Background: in a chip test socket, a plug strip under the board blocks the space straight below some of the chip's leads. This part connects such a lead to a hole further in. Sizes in mm from that hole's axis, at the board's top face.

1. The lead's face is 2.81 to 2.94 outward, around z 13.6. Aim for 0.3 to 1 N on it, with the chip pushed in from above.
2. The base grips in a slot 0.3 x 1.4 below z 4, with a 0.7 x 1.65 cell above it and a deck at z 6.1 as the stop for pressing in.
3. Neighbouring contacts are rooted 1.27 to each side and 1.5 further out. Their heads line up with this one at 1.27 pitch.
4. The head works in a slot 0.9 wide, open to 6.2 outward at z 16.2.
5. The board is 1.6 thick, its hole 0.7.
6. 10,000 insertions, 105 °C, 0.5 A. No hardening after forming.
7. Yearly need: 80,000.

The lead is nearly 3 mm outward of the hole, so the leaf needs a crank. Two 45° bends, starting at z 6.9 just above the collar, carry it 3.1 mm outward and upright again. From there it leans back to a nose 2.2 mm from the hole's axis, which a lead pushes outward by 0.61 to 0.74 mm. A sloping lead-in above the nose lets the chip find its way.

It is stamped and formed from 0.3 mm phosphor bronze, which is springy as bought, and plated with nickel and gold. All bends share a 0.6 mm inside radius.

The stem narrows to 0.65 mm by z 8.9, which leaves 0.62 mm between the heads where they line up. The 2 mm collar keeps its ears clear of the crank, so the press tool can reach them. Barbs hold the shank in its slot.

The crank adds length and so softness. I estimate 0.5 to 0.6 N, which has to be measured.

CAD program (FreeCAD, mm):

```python
"""Inner contact. x runs outward, with the hole's axis at x = -2.1, and z counts from the board's top face."""

from math import cos, radians, sin

import FreeCAD as App
import Part
from FreeCAD import Vector

LEAD = 0.3
TOP_Z = 16.2
BOTTOM_Z = 1.7
SLOT_U = 4.1
DECK_Z = 6.1
STRIP_T, HEAD_W, TIP_W, TIP_L, TIP_R = 0.3, 0.65, 0.45, 0.8, 0.2
BEND_R = 0.6  # two thicknesses, the least for this strip
NECK_U, NECK_Z = 1, 11.9
HEAD_BENDS = [(30, 1.1), (-50, 1), (-65, 0.9)]  # degrees toward the chip, and the straight that follows
INNER_U = -2.1
CRANK_Z = 6.9
CRANK_ANGLE = 45
COLLAR_W = 2
COLLAR_H = 0.6
STEM_W = 1.25
STEM_R = 0.15
WAIST_Z = 8.9
SHANK_W = 1.4
BITE = 0.06
BARBS_Z = (2.5, 3.3)
TAIL_W = 0.4
TAIL_Z = -3
COLLAR_Z = DECK_Z + COLLAR_H
PATH_R = BEND_R + STRIP_T / 2


def contact_edge(waist, top):
    """One edge of a contact, as (half width, z, corner radius): tail, barbed shank, collar and tapered leaf.
    The press tool bears on the collar's ears until they land on the deck."""
    shank = SHANK_W / 2
    barbs = [corner for z in BARBS_Z for corner in [(shank - BITE, z - 2 * LEAD, 0), (shank + BITE, z, 0), (shank, z, 0)]]
    return [(STRIP_T / 2, TAIL_Z, 0), (TAIL_W / 2, TAIL_Z + LEAD, 0), (TAIL_W / 2, BOTTOM_Z - LEAD, 0), *barbs,
            (shank, DECK_Z, STEM_R), (COLLAR_W / 2, DECK_Z, 0), (COLLAR_W / 2, COLLAR_Z, 0), (STEM_W / 2, COLLAR_Z, STEM_R),
            (HEAD_W / 2, waist, 0), (HEAD_W / 2, top, 0)]


def leaf_path(row):
    """The height of a contact's first bend, and its bends. The inner rows are cranked out to the neck."""
    if row == NECK_U:
        return NECK_Z, HEAD_BENDS
    turn = radians(CRANK_ANGLE)
    slant = (NECK_U - row - 2 * PATH_R * (1 - cos(turn))) / sin(turn)
    neck = NECK_Z - CRANK_Z - 2 * PATH_R * sin(turn) - slant * cos(turn)
    return CRANK_Z, [(-CRANK_ANGLE, slant), (CRANK_ANGLE, neck), *HEAD_BENDS]


def direction(angle):
    """The unit vector at an angle in degrees from +x toward +z."""
    return Vector(cos(radians(angle)), 0, sin(radians(angle)))


def line(a, b):
    return Part.LineSegment(a, b).toShape()


def prism(points, along):
    """A closed polygon, extruded."""
    return Part.Face(Part.makePolygon(points + points[:1])).extrude(along)


def edges_at(shape, centres):
    """The edges whose midpoints are at the given points."""
    return [e for e in shape.Edges if any((e.CenterOfMass - c).Length < 1e-4 for c in centres)]


row = INNER_U

first, bends = leaf_path(row)

# The bent strip: crank, neck, nose and lead-in
sides = (-STRIP_T / 2, STRIP_T / 2)
start, end, heading = Vector(row, 0, TAIL_Z), Vector(row, 0, first), 90
across = direction(heading + 90)
edges = [line(start + across * sides[0], start + across * sides[1])]
edges += [line(start + across * s, end + across * s) for s in sides]
for angle, straight in bends:
    radius = PATH_R if angle > 0 else -PATH_R
    centre = end + across * radius
    middle = direction(heading + angle / 2 + 90)
    heading += angle
    after = direction(heading + 90)
    for s in sides:
        edges.append(Part.Arc(*[centre + v * (s - radius) for v in (across, middle, after)]).toShape())
    across = after
    start = centre - across * radius
    end = start + direction(heading) * straight
    edges += [line(start + across * s, end + across * s) for s in sides]
edges.append(line(end + across * sides[0], end + across * sides[1]))
profile = Part.Face(Part.Wire(Part.sortEdges(edges)[0]))
strip = profile.extrude(Vector(0, 2 * COLLAR_W, 0)).translated(Vector(0, -COLLAR_W, 0))

# Its outline, and the tapered tip
edge = contact_edge(WAIST_Z, TOP_Z)
points = edge + [(-half, *rest) for half, *rest in reversed(edge)]
front = prism([Vector(-SLOT_U, y, z) for y, z, _ in points], Vector(2 * SLOT_U, 0, 0))
front = front.makeFillet(STEM_R, edges_at(front, [Vector(0, y, z) for y, z, radius in points if radius]))

tip = prism([Vector(-TIP_L, -HEAD_W / 2, -STRIP_T), Vector(0, -TIP_W / 2, -STRIP_T),
             Vector(0, TIP_W / 2, -STRIP_T), Vector(-TIP_L, HEAD_W / 2, -STRIP_T)], Vector(0, 0, 2 * STRIP_T))
tip = tip.makeFillet(TIP_R, edges_at(tip, [Vector(0, -TIP_W / 2, 0), Vector(0, TIP_W / 2, 0)]))
waste = Part.makeBox(2 * TIP_L, 2 * HEAD_W, 2 * STRIP_T, Vector(-TIP_L, -HEAD_W, -STRIP_T)).cut(tip)
waste.Placement = App.Placement(end, App.Rotation(Vector(0, 1, 0), -heading))

result = strip.common(front).cut(waste).removeSplitter()
Part.show(result)
```
